Each jaw of a gripper carries a small target that trips a fixed inductive sensor. It must be adjustable to signal at any point of the jaw's 8 mm outward travel. Sizes in mm, lengths from the inner end of the jaw's slot, drops from the slot's axis.
- Slot in the jaw: 7 wide, round on top, open below, 13.5 long.
- Setting: an M2.5 × 12 cap screw along the axis, head 4.5 × 2.5, threads into the slot's inner end and works against a spring 4.4 across there. An M3 grub screw presses from the side at 7.
- Sensor: 8 mm face, range 2, at 10.5 with the jaw closed, drop 7.
- Below the slot, a channel 9 wide in the jaw's guide gives room down to drop 6.3.
- Quantity: 3,000 a year.

An inductive sensor sees steel best, so this is 11SMnPb30, milled on end from bar and zinc plated.

The body is 6.8 wide and 8 long. I let it slide 4.5 in the slot, which leaves 12 − 4.8 − 4.5 = 2.7 mm of the screw in its thread. That alone doesn't cover 8 mm of travel, so the cam sits at one end and the piece can be turned round. With the cam outward it signals openings from 0 to 4.25; with the cam inward, from 4.25 to the end. Both ends therefore have the same 4.8 bore, 3.2 deep, which takes either the screw's head or the spring.

The cam is 3.5 long and drops 5.9. It clears the channel's floor by 0.4 and the sensor by 1.1. The rest of the body drops only 3.2, which keeps it 3.8 from the sensor, beyond its range. The cam is smaller than the sensor's face, so the switching distance needs a test.

The part in OpenSCAD (millimetres):

```openscad
// Trip dog, drawn with its cam outward.
//
// The origin is on the slot's axis, midway along the body; X points outward along the jaw's travel and Z up.
// DOG_Z and CAM_Z are heights above the gripper's base.

$fn = 96;
eps = 0.01;

LEAD_IN = 0.3;
DOG_W = 7;
DOG_L = 8;
DOG_Z = 41.5;
DOG_PLAY = 0.2;
CAM_L = 3.5;
CAM_Z = 35.6;
DOG_SKIRT = 3.2;
DOG_BORE_L = 3.2;
SMALL_BORE_D = 4.8;  // counterbore for an M2.5 head
CLEARANCE = 2.9;  // clearance hole for an M2.5 screw
SIDES = [1, -1];

DOG_R = (DOG_W - DOG_PLAY) / 2;
CAM_DROP = DOG_Z - CAM_Z;

module profile() {
    circle(DOG_R);
    translate([-DOG_R, -CAM_DROP])
        square([2 * DOG_R, CAM_DROP]);
}

module body() {
    rotate([90, 0, 90])
        hull() {
            linear_extrude(DOG_L - 2 * LEAD_IN, center = true)
                profile();
            linear_extrude(DOG_L, center = true)
                offset(delta = -LEAD_IN)
                    profile();
        }
}

difference() {
    body();

    translate([-CAM_L - DOG_L / 2, -DOG_W / 2, -DOG_SKIRT - CAM_DROP])
        cube([DOG_L, DOG_W, CAM_DROP]);

    rotate([0, 90, 0])
        cylinder(d = CLEARANCE, h = DOG_L + 2 * eps, center = true);

    for (side = SIDES)  // one end takes the screw's head, the other the spring
        rotate([0, side * 90, 0])
            translate([0, 0, DOG_L / 2 - DOG_BORE_L])
                cylinder(d = SMALL_BORE_D, h = DOG_BORE_L + eps);
}
```
